Where the lead leaves a hobby servo, something must seal the opening, soften the bend and hold the lead against a 20 N tug. The lead is three 1.2 mm cores side by side; the opening is a notch 5.9 mm wide and 3.2 mm high in a 0.95 mm end wall, open at its lower side until a cover closes it, and with the notch's centre on the wall's outside as datum, the room inside is 7.6 mm wide and reaches 2.5 mm below centre. Dust, damp air and some grease are to be expected, and the servo is built 200,000 times a year.

Sealing and bending both ask for rubber, and NBR stands grease. It is compression moulded round a flat core pin that forms the way for the lead.

The neck is 5.8 mm wide, to slide into the notch, and 3.5 mm high, so the closing cover squeezes it by 0.3 mm. Flanges 1 mm thick overlap the notch by about 0.8 mm, inside and outside. The inner one takes a pull on the lead.

The lead's way is 3.35 x 0.95 mm for cores that measure 3.6 x 1.2 mm together, so the rubber grips them. Grip alone may slip, so the lead is also glued over the full 5.55 mm. That is some 43 mm² of bond, or about 0.5 MPa at 20 N.

Outside, a nose 2.5 mm long tapers at 8 degrees, so the lead bends gradually and not at the wall's edge.

The model, in CadQuery:

```python
"""Cable grommet. Built along z, from the outside of the end wall."""

import cadquery as cq

EDGE_R = 0.5
WALL = 0.95  # the end wall, at the notch
CORE_D = 1.2
NECK_W, NECK_H, FLANGE_LAP, FLANGE_T, NOSE_L, NOSE_DRAFT = 5.8, 3.2, 0.8, 1, 2.5, 8
NECK_SQUEEZE, LEAD_GRIP = 0.3, 0.25  # the lead is gripped and bonded with cyanoacrylate over the grommet's whole length, so that a pull ends at the inner flange
NECK_L = WALL + 0.1


def at_height(z):
    return cq.Workplane("XY", origin=(0, 0, z))


def rounded_rect(width, height, radius):
    return cq.Sketch().rect(width, height).vertices().fillet(radius)


def lead_section():
    """The way for the three cores, side by side."""
    return at_height(0).slot2D(3 * CORE_D - LEAD_GRIP, CORE_D - LEAD_GRIP)


flange_w, flange_h = NECK_W + 2 * FLANGE_LAP, NECK_H + 2 * FLANGE_LAP
flange = rounded_rect(flange_w, flange_h, EDGE_R)
nose = rounded_rect(NECK_W + 0.4, NECK_H + 0.4, 1)

grommet = (
    at_height(0)
    .rect(NECK_W, NECK_H + NECK_SQUEEZE)
    .extrude(-NECK_L)
    .union(at_height(0).placeSketch(flange).extrude(FLANGE_T))
    .union(at_height(-NECK_L - FLANGE_T).placeSketch(flange).extrude(FLANGE_T))
    .union(at_height(FLANGE_T).placeSketch(nose).extrude(NOSE_L, taper=NOSE_DRAFT))
    .cut(lead_section().extrude(FLANGE_T + NOSE_L, both=True))
)

result = grommet
```
